- The table on which paper lies in a heavy-duty stapler. It is held up while the staple is driven, then sinks 7.5 mm at the staple.
- Datum: top surface at the staple; x rearward, y across, z up, square to the table. The table slopes down 3.5 degrees to the rear over a level base.
- Pivot: 8 mm rod at x 175, z 10. An arm on it fills y = ±16.8; the rod's head and clip start at ±19.4.
- Frame: its two walls rise through the table from x 93 back past the rod, with outer faces at y = ±14.5.
- Base walls: inner faces at y = ±40, tops 20.7 mm below the table at the staple. No gap may open there.
- A fixed 5 mm pin at x 89, z -22.1 crosses the base and must stop the rise.
- Clincher: a block 13.4 x 39 mm, centred at x 0.25 and turned 13 degrees clockwise seen from above, comes up flush at the staple and hangs from this part.
- Two lifting springs, 11 mm outside, at x 100, y ±24, 15 N each.
- Paper guide: its face travels from x 30 to 60. It has 3.3 mm fingers at y -29 and 16.5, reaching 8 mm ahead of the face, and a 4 mm pin at y 0; its body is 17 mm long, with a 3.3 mm keel at y 16.5 that reaches to its rear end. Users must be able to read its position.
- Driving load 600 N at the staple, carried by a lock under the clincher. 40,000 a year.

The lock takes the 600 N close to the staple, so the table itself needs little depth. I press it from 1.5 mm S355 as one channel in a progressive die.

Its side walls stand at ±39.75 mm, 0.25 mm from the base, and hang about 29 mm down at the staple, so they still overlap the base walls with the table up. Slots in them ride on the 5 mm pin and stop the rise. At the rear two ears are bent up for the rod, with inner faces at 17.7 mm, clear of the arm.

Ahead of the pin I leave the side walls whole. Even a 7.5 x 6 mm slot at x -6, z -18 would stand open with the table up, just above the base wall, whose top is 21.1 mm down there. It would then sink 7.8 mm behind that wall and could shear a fingertip.

The clincher's window is 13.8 x 40 mm, 0.2 mm clear along each side. The outer guide slots are 3.5 mm wide, so they steer the fingers; the middle one is 5.3 mm and leaves the pin free. All run from x 22 to 77. Half-sheared pegs, 8 mm across, centre the springs.

The front slopes down at 44 degrees to lead paper in. The depth scale is engraved 0.28 mm deep, a tick every 5 mm, and the part is painted silver.

The part in CadQuery (millimetres):

```python
"""Platform."""

import math
import cadquery as cq

GAP = 20.5
DROP = 7.5
THROAT, PIVOT_RISE = 175, 10  # the rear rod, behind the staple and above the platform
SINK = math.degrees(DROP / THROAT)
TILT, SKEW = 3.5, 13  # the platform's slope, and the clincher's turn in it
MEDIUM = 1.5
HEAVY = 2
LEVER_W = 19.2
PLATFORM_W = 39.75
PLAY = 0.2
STOP_PIN = (252, 23.5)
SLOTS = [(-29, 3.5), (0, 5.3), (16.5, 3.5)]  # y, width
SLOT_START, DEPTHS, TICK_DEPTH = 22, range(30, 61, 5), 0.3
GUIDE_L = 17
PLATFORM_SPRINGS = [(100, -24), (100, 24)]
CLINCHER_X = 0.25
HOLDER_W = 4.7
REAR_ROD = (THROAT, PIVOT_RISE - GAP)
DECK = cq.Location((164.5, 0, 51), (0, 1, 0), TILT)
HEAD = DECK * cq.Location((0, 0, GAP))


def swung(point, angle):
    """A point (x, z), with z measured from GAP above the table, turned up about the rear rod."""
    x, y = point[0] - REAR_ROD[0], point[1] - REAR_ROD[1]
    c, s = math.cos(math.radians(angle)), math.sin(math.radians(angle))
    return REAR_ROD[0] + x * c + y * s, REAR_ROD[1] - x * s + y * c


def outline(plane, *corners, r=0):
    """A polygon; a corner's third number is its radius."""
    points = [cq.Vector(c[0], c[1]) for c in corners]
    radii = [c[2] if len(c) > 2 else r for c in corners]
    bends = []
    for i, (p, radius) in enumerate(zip(points, radii)):
        if not radius:
            bends.append((p, None, p))
            continue
        a = (p - points[i - 1]).normalized()
        b = (points[(i + 1) % len(points)] - p).normalized()
        half = math.acos(max(-1, min(1, a.dot(b)))) / 2
        reach = radius * math.tan(half)
        middle = p + (b - a).normalized() * (radius / math.cos(half) - radius)
        bends.append((p - a * reach, middle, p + b * reach))
    first = bends[0][2]
    wp = cq.Workplane(plane).moveTo(first.x, first.y)
    for start, middle, end in bends[1:]:
        wp = wp.lineTo(start.x, start.y)
        if middle is not None:
            wp = wp.threePointArc((middle.x, middle.y), (end.x, end.y))
    start, middle, end = bends[0]
    if middle is not None:
        wp = wp.lineTo(start.x, start.y).threePointArc((middle.x, middle.y), (end.x, end.y))
    return wp.close()


def strip(plane, t, r, *path):
    """The section of bent sheet, t thick to the left of the path, with inside radius r."""
    path = [cq.Vector(p[0], p[1]) for p in path]
    ways = [(b - a).normalized() for a, b in zip(path, path[1:])]
    near, far = [], []
    for p, a, b in zip(path, ways[:1] + ways, ways + ways[-1:]):
        q = p + cq.Vector(-a.y - b.y, a.x + b.x) * (t / (1 + a.dot(b)))
        turn = a.cross(b).z
        radii = (0, 0) if abs(turn) < 1e-6 else (r + t, r) if turn > 0 else (r, r + t)
        near.append((p.x, p.y, radii[0]))
        far.append((q.x, q.y, radii[1]))
    return outline(plane, *near, *far[::-1])


def ticks():
    """The depth scale beside the slots: x, y and length of each tick."""
    return [(x, y + side * (w / 2 + 3.5), 3.6 if x % 10 == 0 else 2.6) for x in DEPTHS for y, w in SLOTS for side in (-1, 1)]


brow, end = -23.5, 145.5
slope = (math.cos(math.radians(44)), math.sin(math.radians(44)))


def ramp(down, under=0):
    """A point down the ramp from the brow, and under its face."""
    return brow - slope[0] * down + slope[1] * under, -slope[1] * down - slope[0] * under


pin_x, _, pin_z = (HEAD.inverse * cq.Location((STOP_PIN[0], 0, STOP_PIN[1]))).toTuple()[0]
low = (pin_x, pin_z + GAP + 0.3)
high = swung((pin_x, pin_z), SINK + 0.3)
high = (high[0], high[1] + GAP)

platform = strip(
    "YZ", MEDIUM, MEDIUM,
    (PLATFORM_W, -40), (PLATFORM_W, 0), (-PLATFORM_W, 0), (-PLATFORM_W, -40),
).extrude(400, both=True)
side = (
    outline(
        "XZ",
        (brow + 3, 5), (brow + 3, -3.3, 0), ramp(4.5, 1.9), ramp(34, 1.9),
        (-44, -28), (100, -30, 5), (end, -20), (end, 5),
        r=1,
    )
    .pushPoints([((low[0] + high[0]) / 2, (low[1] + high[1]) / 2)])
    .slot2D(math.dist(low, high) + 5.6, 5.6, math.degrees(math.atan2(high[1] - low[1], high[0] - low[0])))
    .extrude(50, both=True)
)
platform = platform.intersect(side)
platform = platform.union(
    strip("XZ", MEDIUM, MEDIUM, (brow + 4, 0), (brow, 0), ramp(33.5)).extrude(PLATFORM_W - 4.5, both=True)
)
platform = platform.union(strip("XZ", MEDIUM, 0, ramp(4), ramp(33.5)).extrude(PLATFORM_W, both=True))

# the tail reaches back to the rear rod
platform = platform.union(
    outline("XY", (end - 1, -27), (THROAT + 8, -27, 2), (THROAT + 8, 27, 2), (end - 1, 27)).extrude(-MEDIUM)
)

windows = outline(
    "XY",
    (89, -16), (163, -16), (163, -22.5), (190, -22.5), (190, 22.5), (163, 22.5), (163, 16), (89, 16),
    r=1.5,
)
slot_end = DEPTHS[-1] + GUIDE_L
for y, w in SLOTS:
    windows = windows.pushPoints([((SLOT_START + slot_end) / 2, y)]).slot2D(slot_end - SLOT_START, w)
platform = platform.cut(windows.extrude(-MEDIUM))
platform = platform.cut(
    cq.Workplane("XY")
    .box(2 * (HOLDER_W + HEAVY + PLAY), 40, 4)
    .edges("|Z")
    .fillet(0.5)
    .rotate((0, 0, 0), (0, 0, 1), -SKEW)
    .translate((CLINCHER_X, 0, 0))
)
platform = platform.cut(
    cq.Workplane("XY").pushPoints([(134, -31.3), (134, 31.3)]).box(10, 4, 4).edges("|Z").fillet(0.8)
)

ear = strip(
    "YZ", MEDIUM, MEDIUM, (LEVER_W - MEDIUM, 20), (LEVER_W - MEDIUM, -MEDIUM), (23, -MEDIUM)
).extrude(200)
ear = ear.intersect(
    outline(
        "XZ",
        (THROAT - 8, -5), (THROAT + 8, -5), (THROAT + 8, PIVOT_RISE + 7.5, 7), (THROAT - 8, PIVOT_RISE + 7.5, 7),
    )
    .pushPoints([(THROAT, PIVOT_RISE)])
    .circle((8 + PLAY) / 2)
    .extrude(30, both=True)
)
platform = platform.union(ear).union(ear.mirror("XZ"))

# half-sheared pegs for the springs
platform = platform.union(
    cq.Workplane("XY", origin=(0, 0, -MEDIUM)).pushPoints(PLATFORM_SPRINGS).circle(4).extrude(-0.55 * MEDIUM)
)
platform = platform.cut(cq.Workplane("XY").pushPoints(PLATFORM_SPRINGS).circle(4).extrude(-0.55 * MEDIUM))

depth = TICK_DEPTH - 0.02
marks = [
    cq.Workplane("XY", origin=(x, y, 0))
    .rect(2 * TICK_DEPTH, length)
    .workplane(offset=-depth)
    .rect(2 * (TICK_DEPTH - depth), length - 2 * depth)
    .loft()
    .val()
    for x, y, length in ticks()
]
platform = platform.cut(cq.Workplane(obj=cq.Compound.makeCompound(marks)))

result = platform
```
